Background: a desk's lifting column has three rectangular steel tubes, one inside the other. Pads near the tubes' ends keep them from rattling and from scraping their paint. This pad serves the broad sides.

Requirements, measured from the pad's centre:
- It sits on a 1.5 mm tube wall with two 5 mm holes, 25 mm to each side. Nothing may stand out behind the wall.
- The narrowest flat face is 62 mm wide. The tube's end is 12 mm away.
- The next tube's face is 1.5 mm off, but coated tubes vary from about 1.15 to 1.7 mm. Two pads facing each other may leave 0.04 mm of play in all.
- It must hold itself in place only until the next tube slides over it.
- 680 N presses on it at worst, sliding at about 13 mm/s, without grease.
- 160,000 a year.

No single thickness can leave 0.04 mm of play in a gap that varies by half a millimetre. So the pad is one shape in graded thicknesses, 0.04 mm apart, picked after the tubes are gauged. The grade for nominal tubes is 1.48 mm.

Acetal slides dry on paint and moulds well this thin. At this number a mould with an exchangeable insert for each grade pays.

The pad is 60 x 22 mm, nearly all that the flat face and the tube's end allow. Its rubbing face is 58.6 x 20.6 mm, so 680 N makes 0.56 MPa. A 0.7 mm chamfer round that face lets the next tube ride on without catching.

Two 5.1 mm pegs press into the 5 mm holes, which is grip enough for assembly. They are 1.4 mm long and end 0.1 mm short of the wall's far side. Small chamfers help them in.

CAD program (FreeCAD, mm):

```python
"""Wide glide."""

import FreeCAD as App
import Part
from FreeCAD import Vector

TUBE_WALL = 1.5
OUTER = (50, 80, 499)
MIDDLE = (44, 74, 491)
PEG_D = 5
PEG_L = 1.4
PEG_Y = 25
WIDE_GLIDE = (60, 22)
GLIDE_LEAD_IN = 0.7
GLIDE_STEP = 0.04
GLIDE_T = (OUTER[0] - MIDDLE[0]) / 2 - TUBE_WALL - GLIDE_STEP / 2  # the grade for tubes of nominal size
grade = GLIDE_T
size = WIDE_GLIDE
pegs = (-PEG_Y, PEG_Y)

pad = Part.makeBox(size[0], size[1], grade, Vector(-size[0] / 2, -size[1] / 2, -grade))
pad = pad.makeFillet(2, [e for e in pad.Edges if e.BoundBox.ZLength > grade / 2])
pad = pad.makeChamfer(GLIDE_LEAD_IN, [e for e in pad.Edges if e.CenterOfMass.z < -grade + 1e-4])

studs = []
for x in pegs:
    stud = Part.makeCylinder((PEG_D + 0.1) / 2, PEG_L, Vector(x, 0, 0))
    studs.append(stud.makeChamfer(0.3, [e for e in stud.Edges if e.CenterOfMass.z > PEG_L - 1e-4]))

result = pad.fuse(studs).removeSplitter()
Part.show(result)
```
